- Holds a drone's video antenna behind the tail; one per aircraft, 500 a year.
- Datum: frame centre on the floor plate's upper face, y toward the tail, z up.
- Posts at (±10.5, 89): 6.3 mm across for the lowest and highest 7 mm, 5.2 mm between. It is pushed on from above.
- Room on the posts: from z = 5, on top of another fitting, to the roof at z = 28. The roof must clamp on the posts, not on this part.
- Antenna: stem 3.3 mm, held from (0, 97.5, 12.2) upward, rising at 50° toward the tail. Its 3.5 mm plug goes through first.
- The antenna's lead passes between the posts on the centre line, about 5 mm above the floor.
- The antenna is hit in most crashes and should yield and spring back.

A 3.5 mm plug has to pass through something that then holds a 3.3 mm stem. A soft tube does that: bored 3.1 mm, it stretches over the plug and closes on the stem. TPU also lets the antenna fold over in a crash.

The tube is 6.4 mm across and 9 mm long, set at 50°, with a rib to a bridge 3 mm thick and 13 mm high. The bridge joins the upper parts of the two sleeves, so the lead runs beneath it.

The sleeves have 6.1 mm bores, 0.2 mm under the posts' thick ends. They are cut open in front between 4 and 18.5 mm above the underside, leaving a full ring at each end. At 22.4 mm high the part is 0.6 mm shorter than its room.

The mould parts through the sleeves' axes, with pins drawn downward for the bores. The slanted bore fits neither direction, so it is drilled in a jig.

CAD program (build123d, mm):

```python
"""Antenna mount. z = 0 is its underside, 5 mm above the floor plate's upper face.
The heights in Z_BOTTOM, Z_DECK and ANTENNA_FOOT are measured from the ground under the frame, 4.15 mm below that face."""

from math import cos, radians, sin
from build123d import *

BUTTON_HEAD_H = 1.65  # the frame stands on its ISO 7380 heads
BOTTOM_T = 2.5
STANDOFF_L = 28
Z_BOTTOM = BUTTON_HEAD_H
Z_DECK = Z_BOTTOM + BOTTOM_T
TAIL_POST = (10.5, 89)
LEAD_IN = 0.3  # chamfer of the holes that screws and standoffs enter
BODY_HALF_W = 18.5
COLLAR_D = 6.3
SLEEVE_D = 8.6
GRIP, SLIP = 0.2, 0.1  # a soft bore is this much under its rod where it grips, and this much over where it only guides
END_PLAY = 0.3  # of each fitting, so that the plates always clamp on the standoffs
HOLDER_H = 5
MOUNT_H = STANDOFF_L - HOLDER_H - 2 * END_PLAY
SCOOP_Z, SCOOP_BACK, SCOOP_R = (4, 18.5), 1.6, 2.5  # the sleeves are open in front
BRIDGE_Y, BRIDGE_H = (91, 94), 13
TUBE_D, TUBE_L = 6.4, 9  # behind the bridge; it stretches over the antenna's MMCX plug and grips the stem
ANTENNA_FOOT, ANTENNA_RISE = (0, 97.5, 16.3), 50
STEM_D = 3.3
TUBE_BORE = STEM_D - GRIP
ON_BASE = (Align.CENTER, Align.CENTER, Align.MIN)


def flip_x(corners):
    return [(-x, y, r) for x, y, r in reversed(corners)]


def both_sides(half):
    """The whole outline of a half that is symmetric about the Y axis."""
    return half + flip_x([c for c in half if c[0]])


def rounded(corners):
    """A polygon with each corner rounded to its own radius."""
    with BuildSketch() as shape:
        Polygon(*[c[:2] for c in corners], align=None)
        for x, y, radius in corners:
            if radius:
                fillet(shape.vertices().sort_by_distance((x, y, 0))[0], radius)
    return shape.sketch


def sleeve_bore(post_d, height, grip_l=None):
    """The room for a standoff, with a lead-in below. It grips all along, or over grip_l at its upper end."""
    tight, loose = (post_d - GRIP) / 2, (post_d + SLIP) / 2
    wall = [(loose, LEAD_IN), (loose, height - grip_l - 1), (tight, height - grip_l)] if grip_l else [(tight, LEAD_IN)]
    with BuildPart() as bore:
        with BuildSketch(Plane.XZ):
            Polygon((0, 0), (wall[0][0] + LEAD_IN, 0), *wall, (tight, height), (0, height), align=None)
        revolve(axis=Axis.Z)
    return bore.part


def antenna_plane(drop=0):
    """Its z runs up the antenna from the tube's lower end; drop: the height of the piece's own origin."""
    return Plane(Vector(ANTENNA_FOOT) - (0, 0, drop), x_dir=(1, 0, 0), z_dir=(0, cos(radians(ANTENNA_RISE)), sin(radians(ANTENNA_RISE))))


def antenna_mount_blank():
    """As moulded, before the slanted bore of its tube is drilled."""
    x, y = TAIL_POST
    low, high = SCOOP_Z
    front, back = BRIDGE_Y
    tube = antenna_plane(Z_DECK + HOLDER_H)
    with BuildPart() as mount:
        with BuildSketch(tube):  # the tube, and its rib to the bridge
            Circle(TUBE_D / 2)
            Rectangle(TUBE_D, BRIDGE_H, align=(Align.CENTER, Align.MAX))
        extrude(amount=TUBE_L)
        split(bisect_by=Plane.XZ.offset(-back), keep=Keep.BOTTOM)
        with Locations((x, y), (-x, y)):
            Cylinder(SLEEVE_D / 2, MOUNT_H, align=ON_BASE)
        with BuildSketch(Plane.XY.offset(MOUNT_H)):  # bridge
            add(rounded(both_sides([(x - SLEEVE_D / 2 - 1, front, 0), (x - SLEEVE_D / 2 + 0.5, y, 0), (x, y, 0), (x, back, 1)])))
        extrude(amount=BRIDGE_H, dir=(0, 0, -1))
        with BuildSketch(Plane.YZ):  # scoops
            add(rounded([(y - SLEEVE_D, low, 0), (y - SCOOP_BACK, low, SCOOP_R), (y - SCOOP_BACK, high, SCOOP_R), (y - SLEEVE_D, high, 0)]))
        extrude(amount=BODY_HALF_W, both=True, mode=Mode.SUBTRACT)
        with Locations((x, y), (-x, y)):
            add(sleeve_bore(COLLAR_D, MOUNT_H), mode=Mode.SUBTRACT)
    return mount.part


with BuildPart() as mount:
    add(antenna_mount_blank())
    with Locations(antenna_plane(Z_DECK + HOLDER_H).offset(TUBE_L)):
        CounterSinkHole(TUBE_BORE / 2, TUBE_BORE / 2 + LEAD_IN, TUBE_L, counter_sink_angle=90)

result = mount.part
```
